The camera on our rescue drone pans on a small motor. Design the base that fixes this motor to the roof and stops the pan before its cable is overwound.

Heights are from the face on which the motor stands, positions from its axis.
- Roof: flat, with M3 threads on a 35 mm square round the axis.
- Motor: 24 mm across, 10 mm high. Its fixed foot has three M2 threads on a 14 mm circle, 3.5 mm deep; above the foot it turns.
- A yoke turns on top of the motor. A finger hangs from it, 3 mm wide, between radii 14 and 19 mm and heights 6 and 10 mm. It points to -x when the camera looks ahead.
- The camera needs 90 degrees of free pan each way, and may not go more than 5 degrees beyond.

The parts above weigh about 60 g, and the motor's peak torque is 0.01 N m. Make 20 a year.

Forces are tiny: 0.01 N m at a radius of 16.5 mm is 0.6 N on a stop. The base is sintered flat in PA12, and its sizes follow from the screws.

It is a 44 mm square plate, 4 mm thick, with the roof screws in its corners, outside the motor, where a key reaches them from above. The motor's screws come from below, so their heads must not touch the roof. They sit in 2.2 mm deep counterbores and clamp 1.8 mm of plate. A 5 mm screw then enters the foot by 3.2 mm of its 3.5 mm.

Two lugs, 3 mm wide, stand between radii 14 and 19 mm, 2 mm clear of the motor. They rise 9 mm above its seat, which overlaps the finger by 3 mm and leaves 1 mm under the yoke. They meet the finger 92 degrees either side of centre, so the full pan stays free.

The model, in CadQuery:

```python
"""Gimbal base. Its underside, on the roof, is z = 0; the motor stands on z = 4, from which the brief's heights count."""

import cadquery as cq

ROOF_Z = 200
M2_CLEAR = 2.4
M3_CLEAR = 3.4
GIMBAL_BASE = 44
GIMBAL_BASE_T = 4
GIMBAL_HOLES = 35
GIMBAL_H = 10
GIMBAL_PCD = 14
PAN_Z = ROOF_Z + GIMBAL_BASE_T + GIMBAL_H
PAN_RANGE = (-90, 90)
OVERRUN = 2
LUG_W = 3
PAN_LUG_R = (14, 19)


def stop_lug(angle, side, radii, height):
    """A lug about the z axis that stands at angle (side 0), or the one that it meets there when it turns toward side."""
    return (
        cq.Workplane("XY")
        .box(radii[1] - radii[0], LUG_W, height, centered=(False, True, False))
        .translate((radii[0], side * LUG_W, 0))
        .rotate((0, 0, 0), (0, 0, 1), angle)
    )


base = (
    cq.Workplane("XY")
    .rect(GIMBAL_BASE, GIMBAL_BASE)
    .extrude(GIMBAL_BASE_T)
    .edges("|Z")
    .fillet(4.5)
)
for s, end in zip((-1, 1), PAN_RANGE):
    base = base.union(stop_lug(180 + end + s * OVERRUN, s, PAN_LUG_R, PAN_Z - ROOF_Z - 1))

underside = cq.Workplane(cq.Plane(origin=(0, 0, 0), xDir=(1, 0, 0), normal=(0, 0, -1)))
base = (
    base.copyWorkplane(underside)
    .rarray(GIMBAL_HOLES, GIMBAL_HOLES, 2, 2)
    .hole(M3_CLEAR)
    .copyWorkplane(underside)
    .polarArray(GIMBAL_PCD / 2, 0, 360, 3)
    .cboreHole(M2_CLEAR, 4.4, GIMBAL_BASE_T - 1.8)
)

result = base
```
